A servo motor's stator is a stack 124 mm long, made from these sheets, for 5,000 motors a year. All radii are from the shaft axis. The stack surrounds an eight-pole magnet rotor of radius 40 with 0.5 mm of air, and is shrunk, without grinding, into an aluminium housing bored 128 -0.04/0, where it must stay at least 0.14 mm tight. It holds twelve coils, each spanning three slots, with one coil side to a slot: 57 strands of 0.85 wire, drawn in from the bore, inside 0.5 mm of insulation. The gap's flux density is about 0.9 T and each pole carries 2.4 mWb. At 5,000 rpm the flux alternates at 333 Hz. A gripper must find the stack's angle.

At 333 Hz eddy currents heat thick sheets, so I use M270-35A, 0.35 thick; 354 make the stack. The volume pays for a carbide progressive die.

Twelve coils with one side to a slot mean 24 slots. The teeth are 5.6 wide all along. A slot pitch of 10.6 at the bore concentrates 0.9 T to 0.9 x 10.6 / 5.6 = 1.7 T in a tooth. The slot floor lies at 56.5, which leaves a ring of 7.6. It carries half a pole's flux at 1.2 / (7.6 x 124) = 1.3 T. The slot mouth is 3 wide, so that the strands can be drawn in.

The rim is stamped to 128.14 +0.11/0, which makes the stack 0.14 to 0.29 tight. Four notches, 1.5 deep, line up the sheets and give the gripper its angle. Each lies behind a tooth, where it costs the flux little.

The part in build123d (millimetres):

```python
"""Stator lamination."""

import math
from build123d import *

STATOR_D, STATOR_BORE, SHRINK = 128, 81, 0.14  # drawn at its loosest fit
SHEET_T = 0.35
SLOTS, TOOTH_W, SLOT_MOUTH, SLOT_NECK_R, SLOT_FLOOR_R, SLOT_CORNER = 24, 5.6, 3, 42, 56.5, 2
NOTCHES, NOTCH_W, NOTCH_DEPTH = 4, 3.6, 1.5  # they line up the stack, and clock it in the gripper that lowers it into the housing


def slope(angle):
    return math.tan(math.radians(angle))


def outline(corners, plane=Plane.XY):
    """A polygon; a corner with a third number is rounded by it."""
    area = sum(a[0] * b[1] - a[1] * b[0] for a, b in zip(corners, corners[1:] + corners[:1]))
    with BuildSketch(plane) as sketch:
        Polygon(*[c[:2] for c in corners][:: 1 if area > 0 else -1], align=None)
        for x, y, radius in (c for c in corners if len(c) == 3):
            fillet(sketch.vertices().sort_by_distance((x, y, 0))[0], radius)
    return sketch.sketch


SLOT_PITCH = 360 / SLOTS
NOTCH_ANGLE = 270 + SLOT_PITCH / 2  # each notch lies behind a tooth
NOTCH_R = STATOR_D / 2 - NOTCH_DEPTH


def slot_half(x, inset=0):
    """Half the width of a slot at x, between teeth of even width."""
    return x * slope(SLOT_PITCH / 2) - (TOOTH_W / 2 + inset) / math.cos(math.radians(SLOT_PITCH / 2))


def slot_room(start, inset=0):
    floor = SLOT_FLOOR_R - inset
    return [(start, -slot_half(start, inset)), (floor, -slot_half(floor, inset), SLOT_CORNER - inset), (floor, slot_half(floor, inset), SLOT_CORNER - inset), (start, slot_half(start, inset))]


def slot_corners():
    a, b, c, d = slot_room(SLOT_NECK_R)
    x, y = STATOR_BORE / 2 - 1, SLOT_MOUTH / 2
    return [(x, -y), (SLOT_NECK_R, -y), (*a, 0.3), b, c, (*d, 0.3), (SLOT_NECK_R, y), (x, y)]


def notch_corners():
    y, outside = NOTCH_W / 2, NOTCH_R + NOTCH_W
    return [(NOTCH_R, y, 0.3), (NOTCH_R, -y, 0.3), (outside, -y), (outside, y)]


slot, notch = outline(slot_corners()), outline(notch_corners())
with BuildPart() as sheet:
    with BuildSketch():
        Circle((STATOR_D + SHRINK) / 2)
        Circle(STATOR_BORE / 2, mode=Mode.SUBTRACT)
        with PolarLocations(0, NOTCHES, NOTCH_ANGLE):
            add(notch, mode=Mode.SUBTRACT)
        with PolarLocations(0, SLOTS):
            add(slot, mode=Mode.SUBTRACT)
    extrude(amount=SHEET_T)

result = sheet.part
```
